- Carries the thumb's push and pull along a syringe's shaft to the tip that works the cartridge's stopper.
- Datum: the grip's rear face with the plunger fully forward; distances run forward.
- Guides: 5.0 mm bores from 0 to 7.75 mm and from 159.5 to 175 mm. The front one is in a sprung sleeve, which the tip pulls back with it over the last 7.5 mm of the motion. Play should be 0.05 to 0.15 mm. Between them is a 7.5 mm tube.
- Tip: bears on the rod's front end at 250 mm, with an M3 x 0.5 shank 6 mm long. It is replaceable.
- Thumb stem: front face at 0. Behind that it has a 5.0 mm socket 3 mm deep, then an M4 x 0.7 thread to 10 mm depth. It is unscrewed for cleaning and may be tight.
- Motion: 82.5 mm rearward.
- Load: 100 N either way.
- Steam at 134 °C. Quantity: 600 a year.

Two 5.0 mm guides and 0.1 mm of play give a 4.9 mm rod. It is cold-drawn 316, centreless ground, so the fit comes off the rod and the guides can be reamed to a stock size. Drawn right back, some 100 mm of rod and stem stand free behind the grip. Even with the guides taken as free hinges, the rod would buckle only above 500 N, well over the thumb's 100 N.

The body is 253 mm long, so its full diameter enters the stem's socket by 3 mm and a shoulder takes the push. The M4 stud behind it is 5.8 mm long, with a 3 mm relief that sees 14 MPa at 100 N. The front end is tapped M3 for 7 mm, a millimetre deeper than the tip's shank.

Two flats 4 mm apart and 6 mm long take a spanner when the stem is tight. They are centred 22 mm ahead of the datum, hidden in the shaft with the plunger forward and clear of the grip once the rod is drawn back 25 mm.

The part in OpenSCAD (millimetres):

```openscad
/*
Plunger rod, its front end at z = 0 and z running rearward; the brief's datum is at z = 250.

REACH and the places ending in _AT run rearward from the syringe's nose, 17 mm ahead of the rod.
*/

$fn = 96;

REACH = 250;
ROD_FIT = 0.1;
LEAD_IN = 0.2;
GUIDE_D = 5;
HUB_L = 17;
STEM_AT = REACH + HUB_L;
STEM_SOCKET_L = 3;
ROD_D = GUIDE_D - ROD_FIT;
ROD_THREAD_L = 7;
ROD_HOLE_L = 10;
STUD_D = 4;
STUD_L = 5.8;
STUD_RELIEF_D = 3;
STUD_RELIEF_L = 1.1;
STUD_CHAMFER = 0.5;
FLATS_AT = 245;  // for a spanner of 4, clear of the grip once the plunger is drawn back
FLATS_AF = 4;
FLATS_L = 6;
HARPOON_AT = 9.5;
BLADE_L = 5;
COLLAR_L = 2.5;
SHANK_D = 3;
SHANK_PITCH = 0.5;
ROD_AT = HARPOON_AT + BLADE_L + COLLAR_L;
ROD_L = STEM_AT + STEM_SOCKET_L - ROD_AT;  // to the shoulder of its stud

eps = 0.01;

module blank() {
    rotate_extrude()
        polygon([
            [0, 0],
            [ROD_D / 2, 0],
            [ROD_D / 2, ROD_L - LEAD_IN],
            [ROD_D / 2 - LEAD_IN, ROD_L],
            [STUD_RELIEF_D / 2, ROD_L],
            [STUD_RELIEF_D / 2, ROD_L + STUD_RELIEF_L],
            [STUD_D / 2, ROD_L + STUD_RELIEF_L],
            [STUD_D / 2, ROD_L + STUD_L - STUD_CHAMFER],
            [STUD_D / 2 - STUD_CHAMFER, ROD_L + STUD_L],
            [0, ROD_L + STUD_L]
        ]);
}

module flats() {
    for (side = [-1, 1])
        translate([side * (FLATS_AF + ROD_D) / 2, 0, FLATS_AT - ROD_AT])
            cube([ROD_D, ROD_D, FLATS_L], center = true);
}

module shank_hole() {
    translate([0, 0, -eps]) {
        cylinder(d = SHANK_D, h = ROD_THREAD_L + eps);
        cylinder(d = SHANK_D - SHANK_PITCH, h = ROD_HOLE_L + eps);
    }
}

module rod() {
    difference() {
        blank();
        flats();
        shank_hole();
    }
}

rod();
```
